Design the oil cylinder of a model truck's rear damper. All positions are millimetres down from the centre of the upper eye.

- Cap: seats at 6.5, with a male M12 × 1 thread that ends at 12.3. It clamps a rubber diaphragm whose rim, 11 across and 2 thick, rests at 14.0.
- Piston: brass, 8.9 across, 4.2 thick, top at 14.3 when fully in; stroke 25.
- Rod: steel, 3.5 across, leaving at the bottom through two O-rings, 3.5 × 1.5.
- Gland: closes the O-rings from below, with a socket 4.5 deep. Its female M10 × 0.5 thread runs 3.7 in from the mouth; the last 0.8 is plain, 9.5 across.
- Spring: 14.2 inside, pushed on from below. It bears on a 2 mm clip with a 14 mm bore, whose upper face is at 16.

Spring load reaches 35 N and oil pressure about 0.6 MPa. The truck runs in dust. Two a year.

Acetal turns cleanly, takes fine threads and slides well against the brass piston and steel rod. At two a year, turning from bar beats any moulding.

The stroke fixes the length. The 9 mm bore ends at 43.5, where the piston lands at full droop. Below it come a 2.2 mm floor that guides the rod, and a 6 mm room, 3.6 deep, for the O-rings. That room squeezes them by about a sixth. The body ends at 49.3.

The tube is 12 mm outside, so the wall is 1.5 mm; 0.6 MPa puts about 2 MPa in it. Near the top it grows to 13.9 mm, which the clip grips and which centres the spring. Above that a 17.4 mm flange takes the 35 N.

The gland's thread ends in a relief, so the gland seats on the end face. The lower end is turned first, then the body is bored and tapped from the cap end.

The model, in build123d:

```python
"""Rear damper body."""

from build123d import *

LEAD = 0.4
R_STROKE = 25
CAP_Z, CAP_END_Z, DIAPHRAGM_Z, FLANGE_Z, PISTON_TOP_Z = -6.5, -12.3, -14, -16, -14.3
DAMPER_BORE, PISTON_T, DAMPER_ROD_D, GLAND = 9, 4.2, 3.5, (2.2, 3.6, 1)  # wall, O-ring room, the screwed gland's floor
GLAND_THREAD = (10, 0.5)
GLAND_NOSE = 4.6
PRELOAD_T = 2
SPRING_PILOT_R = 6.95
SPRING_TOP_Z = FLANGE_Z - PRELOAD_T
ADD, CUT = Mode.ADD, Mode.SUBTRACT
X, Y, Z = Vector(1, 0, 0), Vector(0, 1, 0), Vector(0, 0, 1)


def section(axis, at):
    """The sketch plane across an axis: (y, z) on x, (x, z) on y, (x, y) on z."""
    return {"x": Plane.YZ.offset(at), "y": Plane.XZ.offset(-at), "z": Plane.XY.offset(at)}[axis]


def pull(sketch, axis, span, mode):
    extrude(sketch, span[1] - span[0], dir={"x": X, "y": Y, "z": Z}[axis], mode=mode)


def discs(axis, points, d, span, mode=ADD):
    """Round bosses or holes along an axis."""
    with BuildSketch(section(axis, span[0])) as outline:
        with Locations(*points):
            Circle(d / 2)
    pull(outline.sketch, axis, span, mode)


def lead_in(axis, points, d, at, way, size=LEAD):
    """Chamfers the mouths of holes that run from the face at toward way."""
    inward = {"x": X, "y": Y, "z": Z}[axis] * way
    with Locations(*(Plane(section(axis, at).from_local_coords(p), z_dir=inward) for p in points)):
        Cone(d / 2 + size, d / 2, size, align=(Align.CENTER, Align.CENTER, Align.MIN), mode=CUT)


def spun(points, mode=ADD, rounds=()):
    """A profile of (radius, z) revolved about z; rounds are (corner, radius)."""
    with BuildSketch(Plane.XZ) as profile:
        Polygon(*points, align=None)
        for corner, r in rounds:
            fillet(profile.vertices().sort_by_distance((*corner, 0))[0], r)
    revolve(profile.sketch, Axis.Z, mode=mode)


def shaft(outside):
    """A solid of revolution from its outside line."""
    spun([(0, outside[0][1]), *outside, (0, outside[-1][1])])


def damper_floor(stroke):
    return PISTON_TOP_Z - PISTON_T - stroke


def damper_nose(stroke):
    """The thread for the gland, between a pilot and a relief."""
    (d, pitch), end = GLAND_THREAD, damper_floor(stroke) - sum(GLAND[:2])
    r, root, top = d / 2, d / 2 - 0.35, end + GLAND_NOSE
    return [(root, end), (root, end + 1.4), (r, end + 1.75), (r, top - 2 * pitch), (root, top - 2 * pitch), (root, top)]


def damper_outside(stroke):
    return [(6, damper_nose(stroke)[-1][1]), (6, SPRING_TOP_Z - 4), (SPRING_PILOT_R, SPRING_TOP_Z - 3), (SPRING_PILOT_R, FLANGE_Z), (8.7, FLANGE_Z), (8.7, FLANGE_Z + 1.5), (8, FLANGE_Z + 1.5), (8, CAP_Z)]


stroke = R_STROKE

floor = damper_floor(stroke)
end = floor - sum(GLAND[:2])
with BuildPart() as body:
    shaft(damper_nose(stroke) + damper_outside(stroke))
    for d, span in ((12, (CAP_END_Z, CAP_Z)), (11, (DIAPHRAGM_Z, CAP_Z)), (DAMPER_BORE, (floor, CAP_Z)), (DAMPER_ROD_D + 0.1, (end, floor)), (6, (end, floor - GLAND[0]))):
        discs("z", [(0, 0)], d, span, CUT)  # M12 x 1, diaphragm seat, cylinder, rod guide, O-ring room
    lead_in("z", [(0, 0)], 6, end, 1)

result = body.part
```
